Two upright plates hold a drone's tilting camera platform between them. Datum: the plate's foot, x forward from its middle, z up.

- It stands on a 2 mm base with M3 clearance holes at x = -40, 0 and 40, and locating slots 3.3 wide, with 8.2 mm of straight length, at x = ±8.3.
- Rubber flanges 14.5 across rise 1.5 mm from the base at x = ±22.
- Cross bars with M3 threaded ends meet its inner face at (-22, 12), (35, 12) and (-38.5, 19). The last is the platform's hinge.
- The platform's M3 clamp stud moves on a radius of 80 mm about the hinge, from level to 25° up. The plate must stop it at both ends.
- A thumb knob with a 9 mm face clamps there.
- Each plate carries 20 N at full throttle.
- 800 a year.

A flat plate can be hinge support, clamp face and end stop at once. I rout it from 3 mm phenolic laminate.

The curved slot is 3.5 mm wide, and its ends stop the stud at 0 and 25°. The plate therefore rises to 56.8 mm at the front, which leaves 2.4 mm above the slot, and stays low behind to save weight.

Screws can't be tapped into the edge of 3 mm laminate, so three T-slots take M3 locknuts. Each nut bears on flat ledges 4 mm above the foot. A 1 mm cutter relieves the corners sideways, so that no radius lifts the nut. The slot runs on above for the screw's tip.

Two tabs, 6 mm wide, drop into the base and keep the foot in line. Shallow reliefs, 1.8 mm high, clear the rubber flanges. The bars' holes are 3.2 mm.

The model, in build123d:

```python
"""Cheek. Flat, with its foot on the x axis; the tabs stand in the cradle base."""

import math
from build123d import *

THIN_T, THICK_T = 2, 3
M3_CLEAR = 3.2
CORNER_R, RELIEF_R = 1.1, 0.55  # left by the 2 mm and the 1 mm router cutter
SHEET_PLAY = 0.3  # more than sheet and router stray
DAMPER_XY = (53, 22)
FLANGE_T = 1.5
CHEEK_SCREW_X, CHEEK_NUT_Z, TAB_X, TAB_W = (-40, 0, 40), 4, 8.3, 6
NUT_SLOT_W, NUT_SLOT_H, SCREW_SLOT_H = 5.7, 4.6, 10.6
CROSS_BARS = [(-22, 12), (35, 12)]
HINGE_X, HINGE_Z, CLAMP_R = -38.5, 19, 80
TILT_MAX = 25


def outline(corners):
    """A face through corners (x, y) or (x, y, radius)."""
    with BuildSketch() as face:
        with BuildLine():
            FilletPolyline(*[c[:2] for c in corners], radius=[c[2] if len(c) > 2 else 0 for c in corners], close=True)
        make_face()
    return face.sketch if face.sketch.faces()[0].normal_at().Z > 0 else Sketch([-face.sketch.faces()[0]])


def nut_slot(x):
    """The corners of a T-slot in the cheek's foot; the screw's tip runs on past the nut."""
    neck, half, top = M3_CLEAR / 2, NUT_SLOT_W / 2, CHEEK_NUT_Z + NUT_SLOT_H
    side = [(neck, 0), (neck, CHEEK_NUT_Z), (half, CHEEK_NUT_Z), (half, top, RELIEF_R), (neck, top), (neck, SCREW_SLOT_H, RELIEF_R)]
    return [*[(x - u, *rest) for u, *rest in side], *[(x + u, *rest) for u, *rest in reversed(side)]]


NUT_RELIEFS = [(x + side * NUT_SLOT_W / 2, CHEEK_NUT_Z + RELIEF_R) for x in CHEEK_SCREW_X for side in (1, -1)]

r, damper = CORNER_R, DAMPER_XY[1]

def relief(x):
    return [(x - 9, 0), (x - 7.6, FLANGE_T + 0.3, r), (x + 7.6, FLANGE_T + 0.3, r), (x + 9, 0)]

def tab(x):
    return [(x - TAB_W / 2, 0, r), (x - TAB_W / 2, -THIN_T, 0.5), (x + TAB_W / 2, -THIN_T, 0.5), (x + TAB_W / 2, 0, r)]

rear, middle, front = CHEEK_SCREW_X
foot = [(-46.5, 0), *nut_slot(rear), *relief(-damper), *tab(-TAB_X), *nut_slot(middle), *tab(TAB_X), *relief(damper), *nut_slot(front), (49.5, 0)]
crest = [(49.5, 36, 70), (41, 56.8, 5), (29, 56.8, 5), (29, 31, 10), (19, 21.5, 10), (-30, 21.5, 6), (-37, 26, 5), (-43.5, 23.5, 4), (-43, 17, 4), (-46.5, 12, 4)]
with BuildPart() as cheek:
    with BuildSketch():
        add(outline(foot + crest))
        with Locations(*NUT_RELIEFS):
            Circle(RELIEF_R, mode=Mode.SUBTRACT)  # the cutter runs out sideways and leaves the nut's seat flat
        with Locations((HINGE_X, HINGE_Z), *CROSS_BARS):
            Circle(M3_CLEAR / 2, mode=Mode.SUBTRACT)
        with BuildLine(mode=Mode.PRIVATE):
            slack = math.degrees(SHEET_PLAY / 2 / CLAMP_R)
            sweep_of_knob = CenterArc((HINGE_X, HINGE_Z), CLAMP_R, slack, TILT_MAX - 2 * slack)
        SlotArc(sweep_of_knob, M3_CLEAR + SHEET_PLAY, mode=Mode.SUBTRACT)
        for x, z, length in ((29, 19, 9), (32, 24.5, 7), (33.5, 30, 4)):
            with Locations((x, z)):
                SlotOverall(length, 2.2, mode=Mode.SUBTRACT)
    extrude(amount=THICK_T)

result = cheek.part
```
